This door closes the belly of a toy and also carries its two rear wheels. Parents open it with a screwdriver, and nothing small may come loose.

Datum: front swivel axis, y rearward, z from the floor, mm.

- Opening: x ±18.45, y 36.35 to 91.14, seat z 17.4. A slot 7.9 wide runs forward to y 22, seat z 10.6.
- Each side of the opening is notched for a wheel boss: y 63.1 to 68.9, out to x ±21.4, up to z 10.7.
- Rear edge: two pockets 4.2 wide at x ±3.6, their ledges at z 15.6.
- One 2.3 screw at (0, 29), from below, with a ø1.6 neck 2.5 long under its ø4.4 head.
- Three AAA cells, axes z 19.3, x 0 and ±11, y 38 to 87.7 with their contacts.
- Wheels: ø16, 2.8 wide, centred at x ±22, y 66, z 8, on ø2 headed pins 10 long; the head's underside is at x ±23.55.
- Belly surface at about z 6, rising to z 13 at the rear edge.
- Rear weight about 1.1 N, plus knocks; 100,000 a year.

The door is a shallow ABS tray with walls of about 1.5 mm, which makes it stiff enough to carry wheels. Its underside follows the belly.

Two tabs, 3.6 mm wide and 1.5 mm long, hook onto the rear ledges. A tongue reaches forward to the single screw. The hole there is 1.9 mm, smaller than the thread. The screw cuts its way through the 1.5 mm of plastic once; then its neck turns freely and the thread keeps it in the door.

Each wheel pin is pressed into a 1.97 mm hole in a 4.8 mm boss and grips over about 6 mm. The hole's floor stops the pin with its head 3.15 mm from the boss, so a 2.8 mm wheel is left free. These holes lie crosswise and cost two slides in the mould.

The bosses end at z 10.4, below the cells. Two cross ribs, topped just under z 14, support the cells clear of them.

The model, in FreeCAD:

```python
"""Battery door. It carries the rear wheels, hooks in with two tabs and keeps its one screw captive."""

import math
import FreeCAD as App
import Part
from FreeCAD import Vector

WALL = 1.5
DRAFT = 0.75
LEAD = 0.3  # lead-in chamfer of bores and pegs
SEAM_HEAD, SEAM_TAIL = 21, 33  # height of the seam between the shells
RAMP_FROM, RAMP_TO = 28, 58  # it climbs over the waist
BODY = [  # y, half width, belly, back, fullness above and below the seam, depth of the head's dimple
    (-31, 0, 21, 21, 2.5, 3, 0),
    (-29, 14, 11, 44, 2.5, 3.5, 0),
    (-25, 20.5, 8, 51.5, 2.5, 4.2, 0.8),
    (-18, 26, 6.5, 57, 2.5, 4.8, 2),
    (-10, 29.5, 6.5, 59, 2.5, 5, 3.8),
    (0, 31, 6.5, 59, 2.5, 5, 3.8),
    (8, 31, 6.5, 57.5, 2.5, 5, 2),
    (16, 29.5, 6.5, 55.5, 2.5, 4.8, 0.5),
    (24, 26.5, 6.5, 53, 2.4, 4.4, 0),
    (31, 23.5, 6.5, 59.5, 2.1, 4, 0),
    (37, 25.5, 6.5, 65.5, 2.1, 3.5, 0),
    (44, 30.5, 6.5, 70, 2.2, 3.1, 0),
    (54, 35, 6, 73, 2.2, 2.8, 0),
    (65, 38, 6, 74, 2.2, 2.6, 0),
    (75, 38, 7, 72, 2.2, 2.6, 0),
    (85, 35, 10, 67, 2.2, 2.6, 0),
    (95, 28.5, 15.5, 59.5, 2.2, 2.4, 0),
    (102, 20, 21, 51.5, 2.2, 2.2, 0),
    (106, 11.5, 26, 43.5, 2.1, 2.1, 0),
    (108, 0, 33, 33, 2, 2, 0),
]
DIMPLE_HALF = 6.5
SCALLOP_BEARING, SCALLOP_OUT = 135, 34.2  # a hollow in the belly's edge under each fourth limb: bearing from straight ahead, way out from the turret's axis
SCALLOP_Z, SCALLOP_R, SCALLOP_DEEP, SCALLOP_SLOPE = 10, 20, 1.4, 42
MODULE = 0.5
SPUR_TEETH = 10
IDLER_TEETH = 32
MAIN_TEETH = 42
IDLER_Y = MODULE * (MAIN_TEETH + IDLER_TEETH) / 2
CROWN_Y = IDLER_Y + MODULE * (IDLER_TEETH + SPUR_TEETH) / 2
PIN_SEAT_D = 1.97
WHEEL_D = 16
AXLE_Z = WHEEL_D / 2
REAR_X, REAR_Y, REAR_W = 22, 66, 2.8
WHEEL_PIN, WHEEL_BOSS_D, WHEEL_BOSS_X = 10, 4.8, 20.4
WHEEL_PIN_X = REAR_X + REAR_W / 2 + 0.15  # under its head, when its tip is on the hole's floor
CELL_L = 44.3
CELL_Z = 19.3
STRIP = 0.25
LEAF_BEND_R = 0.6
LEAF_ANGLE = 170
LEAF_L = 5.8
CONTACT_DEEP = (STRIP + LEAF_BEND_R) * (1 - math.cos(math.radians(LEAF_ANGLE))) + LEAF_L * math.sin(math.radians(LEAF_ANGLE))
BAY_HALF = 16.8
BAY_FROM = 38
BAY_TO = BAY_FROM + CELL_L + 2 * CONTACT_DEEP
DOOR_RIM = 1.4
DOOR_Z = 17.4
DOOR_SLIDE = 1.8
DOOR_HALF, DOOR_FROM, DOOR_TO = BAY_HALF + DOOR_RIM, BAY_FROM - DOOR_RIM, BAY_TO + DOOR_SLIDE + DOOR_RIM
TONGUE_W, TONGUE_Z, DOOR_SEAT_Z = 7.4, 10.6, 9.1
TAB_X, TAB_W, TAB_L, TAB_Z, TAB_T = 3.6, 3.6, 1.5, 15.6, 1.2
PILOT_D = 1.9
COUNTERBORE_D = 4.9


def running(steps):
    """The running total of the steps, from 0."""
    totals = [0]
    for step in steps:
        totals.append(totals[-1] + step)
    return totals


def eased(rows, count, sized=4):
    """count + 1 rows at even steps, on curves with round ends that pass through the given rows and never overshoot them."""
    steps = [math.hypot(b[0] - a[0], max(abs(v - u) for u, v in zip(a[1:sized], b[1:sized]))) for a, b in zip(rows, rows[1:])]
    rates = [[(v - u) / h for u, v in zip(a, b)] for a, b, h in zip(rows, rows[1:], steps)]
    slopes = [[2 * p * q / (p + q) if p * q > 0 else 0 for p, q in zip(a, b)] for a, b in zip(rates, rates[1:])]
    slopes = [[0, *rates[0][1:]], *slopes, [0, *rates[-1][1:]]]
    starts, out = running(steps), []
    for i in range(count + 1):
        s = starts[-1] * i / count
        k = min(sum(start <= s for start in starts), len(steps)) - 1
        t, h = (s - starts[k]) / steps[k], steps[k]
        out.append([(1 + 2 * t) * (1 - t) ** 2 * a + t * (1 - t) ** 2 * h * p + t * t * (3 - 2 * t) * b + t * t * (t - 1) * h * q for a, b, p, q in zip(rows[k], rows[k + 1], slopes[k], slopes[k + 1])])
    return out


def row_at(rows, place):
    """The row whose first size is place; beyond the ends, the end row."""
    k, top = 1, len(rows) - 1
    while k < top:
        middle = (k + top) // 2
        if place < rows[middle][0]:
            top = middle
        else:
            k = middle + 1
    t = min(max((place - rows[k - 1][0]) / (rows[k][0] - rows[k - 1][0]), 0), 1)
    return [u + (v - u) * t for u, v in zip(rows[k - 1], rows[k])]


def spaced(rows, step, sized=4):
    """Of many close rows, those that lie a step apart, and closer where the width changes fast."""
    run = running(math.hypot(b[0] - a[0], 1.5 * (b[1] - a[1]), *(0.6 * (v - u) for u, v in zip(a[2:sized], b[2:sized]))) for a, b in zip(rows, rows[1:]))
    count, table = max(round(run[-1] / step), 10), [[s, *row] for s, row in zip(run, rows)]
    return [row_at(table, run[-1] * k / count)[1:] for k in range(count + 1)]


def inset(rows, wall):
    """Close rows (place, half width, low, high, ...) of a body with round ends, one wall further in."""
    fine = eased(rows, 1500)
    lines = []
    for i, way in ((1, 1), (2, -1), (3, 1)):
        line = []
        for a, p, b in zip(fine, fine[1:], fine[2:]):
            along, across = b[0] - a[0], b[i] - a[i]
            length = math.hypot(along, across) * way
            point = (p[0] + wall * across / length, p[i] - wall * along / length)
            if point[0] > fine[0][0] + wall and (not line or point[0] > line[-1][0]):
                line.append(point)
        lines.append(line)
    first, last = fine[0][0], fine[-1][0]
    places = [first + wall + (row[0] - first) * (1 - 2 * wall / (last - first)) for row in fine]
    inner = [[s, *(row_at(line, s)[1] for line in lines), *row_at(fine, s)[4:]] for s in places]
    return [row for row in inner if row[1] > 0.7 and row[3] - row[2] > 1.4]


def oval(half, low, mid, high, n_above, n_below, count, lean=0.0):
    """Points (across, up) evenly round a section that is widest at mid, from its top. n: 2 an ellipse, 5 nearly square."""
    fine = []
    for k in range(241):
        c, s = math.sin(k * math.pi / 240), -math.cos(k * math.pi / 240)
        n, reach = (n_above, high - mid) if s > 0 else (n_below, mid - low)
        r = (abs(c) ** n + abs(s) ** n) ** (-1 / n)
        fine.append((r * c * (half - min(lean * reach, half / 4) * abs(r * s)), mid + r * s * reach))
    table = [[s, *p] for s, p in zip(running(map(math.dist, fine, fine[1:])), fine)]
    side = [row_at(table, table[-1][0] * k / count)[1:] for k in range(count + 1)]
    return [(-u, v) for u, v in side[:0:-1]] + side[:-1]


def ring(points):
    curve = Part.BSplineCurve()
    curve.interpolate(Points=[Vector(*p) for p in points], PeriodicFlag=True, Parameters=[float(k) for k in range(len(points) + 1)])
    return Part.Wire([curve.toShape()])


def seam_z(y):
    return row_at([(RAMP_FROM, SEAM_HEAD), (RAMP_TO, SEAM_TAIL)], y)[1]


def trunk(wall):
    """Head, waist and abdomen in one loft."""
    sections = []
    for y, half, low, high, above, below, dimple in spaced(inset(BODY, wall), 4.5):
        mid = sum(seam_z(y + k) for k in range(-4, 5)) / 9
        points = oval(half, low, mid, high, above, below, 22, 0.02)
        sections.append(ring([(x, y, z - dimple * math.exp(-((x / DIMPLE_HALF) ** 2)) * (z > mid)) for x, z in points]))
    return Part.makeLoft(sections, True, False, False, 8)


def scallops(wall):
    slope, back = math.radians(SCALLOP_SLOPE), SCALLOP_R - SCALLOP_DEEP
    ball = Part.makeSphere(SCALLOP_R + wall, Vector(SCALLOP_OUT + back * math.cos(slope), 0, SCALLOP_Z - back * math.sin(slope)))
    return [ball.rotated(Vector(0, 0, 0), Vector(0, 0, 1), s * SCALLOP_BEARING - 90) for s in (1, -1)]


def skin(wall=0.0):
    """The outside of the body; with a wall, the room inside it."""
    return trunk(wall).cut(scallops(wall))


def growth(root, tip):
    return abs(tip - root) * math.tan(math.radians(DRAFT))


def slab(x0, x1, y0, y1, root, tip, r=0.0):
    """A drafted rib, pad or pocket, with these sizes at its tip."""
    outlines = []
    for z, more in ((root, growth(root, tip)), (tip, 0)):
        if r:
            corners = [(x1 - r, y1 - r, 0), (x0 + r, y1 - r, 90), (x0 + r, y0 + r, 180), (x1 - r, y0 + r, 270)]
            arcs = [Part.makeCircle(r + more, Vector(x, y, z), Vector(0, 0, 1), turn, turn + 90) for x, y, turn in corners]
            edges = []
            for arc, following in zip(arcs, arcs[1:] + arcs[:1]):
                edges += [arc, Part.makeLine(arc.Vertexes[-1].Point, following.Vertexes[0].Point)]
            outlines.append(Part.Wire(edges))
        else:
            a, b, c, d = x0 - more, x1 + more, y0 - more, y1 + more
            outlines.append(Part.makePolygon([Vector(a, c, z), Vector(b, c, z), Vector(b, d, z), Vector(a, d, z), Vector(a, c, z)]))
    return Part.makeLoft(outlines, True, True)


def door_outline():
    """Door and tongue."""
    tray = slab(-DOOR_HALF, DOOR_HALF, DOOR_FROM, DOOR_TO, 3, DOOR_Z, 1.5)
    half = TONGUE_W / 2
    return tray.fuse(slab(-half, half, CROWN_Y - half, DOOR_FROM + 5, 3, TONGUE_Z, half - 0.3))


def wheel_pin_holes():
    """A pin that is pressed to its hole's floor leaves its wheel free."""
    floor = WHEEL_PIN_X - WHEEL_PIN
    holes = []
    for s in (1, -1):
        holes.append(Part.makeCylinder(PIN_SEAT_D / 2, WHEEL_BOSS_X - floor, Vector(s * floor, REAR_Y, AXLE_Z), Vector(s, 0, 0)))
        holes.append(Part.makeCone(PIN_SEAT_D / 2 + LEAD, PIN_SEAT_D / 2 - LEAD, 2 * LEAD, Vector(s * WHEEL_BOSS_X, REAR_Y, AXLE_Z), Vector(-s, 0, 0)))
    return holes


door = door_outline().common(skin())

bay = slab(-BAY_HALF, BAY_HALF, BAY_FROM, DOOR_TO - DOOR_RIM, DOOR_Z + 1, 6, 0.5)
for y in (BAY_FROM + 11, BAY_TO - 11):
    bay = bay.cut(slab(-BAY_HALF - 0.6, BAY_HALF + 0.6, y - 0.55, y + 0.55, 3, CELL_Z - 5.35))  # the cells lie on these ribs
door = door.cut(bay.common(skin(WALL)))

for s in (1, -1):
    door = door.fuse(Part.makeCylinder(WHEEL_BOSS_D / 2, WHEEL_BOSS_X - 11, Vector(s * 11, REAR_Y, AXLE_Z), Vector(s, 0, 0)))
    door = door.fuse(Part.makeBox(TAB_W, TAB_L + 0.5, TAB_T, Vector(s * TAB_X - TAB_W / 2, DOOR_TO - 0.5, TAB_Z)))

for hole in wheel_pin_holes():
    door = door.cut(hole)
counterbore = Part.makeCone(COUNTERBORE_D / 2 + growth(3, DOOR_SEAT_Z), COUNTERBORE_D / 2, DOOR_SEAT_Z - 3, Vector(0, CROWN_Y, 3))
pilot = Part.makeCylinder(PILOT_D / 2, TONGUE_Z + 1 - 3, Vector(0, CROWN_Y, 3))
door = door.cut(counterbore).cut(pilot)

result = door.removeSplitter()
Part.show(result)
```
